In a telescopic arm, the last plate carries small drives on its back, and the plate behind it must slide past them. This part goes between the last plate and its ball slide.

Neighbours, measured from the last plate's back and the arm's middle:
- The drives stand up to 16.5 mm high, but 15 mm where the pulleys pass.
- The ball slide is 11 mm thick. Its 11.3 mm wide member has seven M3 threads, 140 mm apart, the middle one at the arm's middle. That screw locates the slide; the outer threads scatter by up to 0.9 mm along it.
- Pulleys on the plate behind reach 9 mm in front of that plate and pass over the drives. They need at least 1.5 mm of air.
- Leads cross under the slide, lying up to 9.6 mm off the plate: 2 mm ones at ±200 mm, a 3.5 mm one at +389 mm. They have plugs on both ends.

The last plate weighs 2.5 kg with its fittings and runs out by 500 mm. Yearly need: 1,000.

The height is a sum: 15 for the drives, 9 for the pulleys and 1.5 of air, less the slide's 11, gives at least 14.5 mm. A spacer of 15 mm leaves 2 mm.

Over that length a solid bar would be dead weight at the arm's tip, so I saw a rectangular tube of aluminium 6063-T6, 15 x 20 mm with 2 mm walls. It is 880 mm long, which puts 20 mm of metal beyond each end screw. The 20 mm width gives the slide's 11.3 mm member a full seat.

Long M3 screws pass through plate and spacer into the slide. The middle hole is 3.4 mm and locates. The other six are 5.4 mm, with 1.2 mm of room each way for the scatter.

Leads with plugs can't be threaded through holes. Four notches, 10 x 10 mm, open toward the plate, so the leads are laid in first. They lie at ±200 and ±389 mm, so the spacer fits either way round.

The part in CadQuery (millimetres):

```python
"""Slide spacer. Lifts the last plate's slide over the drives on its back."""

import cadquery as cq

SLIDE_SCREWS = [140 * k for k in range(-3, 4)]
SLIDE_FLOAT = 2  # the middle screw locates the slide; the outer holes are this much wider, since its threads scatter
SPACER_L, SPACER_T, SPACER_H, SPACER_WALL, SPACER_NOTCH = 880, 15, 20, 2, 10
FEED_DROP = 389
EYE_LEAD = (200, 8)
CLEAR = {2: 2.4, 3: 3.4, 4: 4.5, 5: 5.5, 6: 6.6, 8: 9}
SIDES = (1, -1)


def spacer_notches():
    """The leads are laid in before it is screwed on."""
    return (
        cq.Workplane("XZ")
        .pushPoints([(s * x, 0) for s in SIDES for x in (EYE_LEAD[0], FEED_DROP)])
        .rect(SPACER_NOTCH, SPACER_H * 1.4)
        .extrude(-SPACER_NOTCH)
    )


def screw_holes(xs, d):
    return cq.Workplane("XZ").pushPoints([(x, 0) for x in xs]).circle(d / 2).extrude(-SPACER_T)


result = (
    cq.Workplane("YZ")
    .center(SPACER_T / 2, 0)
    .rect(SPACER_T, SPACER_H)
    .rect(SPACER_T - 2 * SPACER_WALL, SPACER_H - 2 * SPACER_WALL)
    .extrude(SPACER_L / 2, both=True)
    .cut(spacer_notches())
    .cut(screw_holes([0], CLEAR[3]))
    .cut(screw_holes([x for x in SLIDE_SCREWS if x], CLEAR[3] + SLIDE_FLOAT))
)
```
